- Holds the idler axle of a toothed belt on a bench robot's slide, and sets the belt's tension.
- Datum: axle x = 0, y = 0 at mid-adjustment; the slide's flat back z = 0, with the belt on the far side. The motor lies toward +y.
- The slide's back has M4 threads at (0, 21) and (0, 34), and a window 26 × 31 centred on the axle, through which the idler goes in.
- Axle foot: 8.03 mm diameter, 7 long, held without play.
- Adjustment: 3 mm each way along y, by an M4 screw or rod that pulls from the −y side, 3.75 mm off the back.
- Another part stands at y = −29.5.
- Belt load: 80 N toward +y, 17 mm beyond the back.
- 600 a year, two in each machine.

The block must slide, lock and hold an axle square. One flat piece of 6061-T6 does all three, milled in two set-ups with a jig for the hole in its edge.

It measures 34 × 67 × 7.5 mm. The width covers the 26 mm window with 4 mm of bearing at each side. The outer end, at y = −24, covers the window through the whole adjustment and stays 2.5 mm from the neighbour at full stretch.

The axle's foot is pressed into a reamed 8 mm bore. Two slots for M4 screws allow the 3 mm each way. A 15 mm deep M4 thread in the end takes the tension screw, in line with the travel.

The belt pulls 17 mm beyond the back, and the tension screw holds against it 3.75 mm off the back on the block's side. Together they tip the block with 80 × 20.75 = 1,660 N mm about its outer end, at y = −24. The lock screws stand 45 and 58 mm from that end, so neither gains more than about 18 N.

The part in CadQuery (millimetres):

```python
"""Idler block. Here z = 0 is its outer face; the face at z = 7.5 lies on the slide's back."""

import math
import cadquery as cq

PITCH = {3: 0.5, 4: 0.7, 5: 0.8, 6: 1.0, 8: 1.25}
CLEAR = {3: 3.4, 4: 4.5, 5: 5.5, 6: 6.6, 8: 9.0}
LEAD_IN = 0.5
AXLE_FOOT_D = 8
IDLER_BLOCK_T, IDLER_BLOCK_HALF, IDLER_BLOCK_Y, IDLER_SLOTS_Y, IDLER_PLAY = 7.5, 17, (-24, 43), (21, 34), 3


def tap(d, depth):
    """Blind threads, with the tap drill's run-out and point under them."""
    core, floor = round(d - PITCH[d], 1), depth + 2 * PITCH[d]
    return (
        cq.Workplane("XY", origin=(0, IDLER_BLOCK_Y[0], IDLER_BLOCK_T / 2))
        .polyline([
            (0, 0),
            (d / 2, 0),
            (d / 2, depth),
            (core / 2, depth),
            (core / 2, floor),
            (0, floor + core / 2 * math.tan(math.radians(20))),
        ])
        .close()
        .revolve(360, (0, 0), (0, 1))
    )


slider = (
    cq.Workplane("XY")
    .center(0, sum(IDLER_BLOCK_Y) / 2)
    .rect(2 * IDLER_BLOCK_HALF, IDLER_BLOCK_Y[1] - IDLER_BLOCK_Y[0])
    .extrude(IDLER_BLOCK_T)
    .edges("|Z")
    .fillet(2)
    .faces(">Z")
    .workplane(origin=(0, 0, 0))
    .pushPoints([(0, y) for y in IDLER_SLOTS_Y])
    .slot2D(2 * IDLER_PLAY + CLEAR[4], CLEAR[4], 90)
    .cutThruAll()
    # An H7 seat with its lead-in.
    .faces(">Z")
    .workplane(origin=(0, 0, 0))
    .cskHole(AXLE_FOOT_D, AXLE_FOOT_D + 2 * LEAD_IN, 90)
    .cut(tap(4, 15))
)

result = slider
```
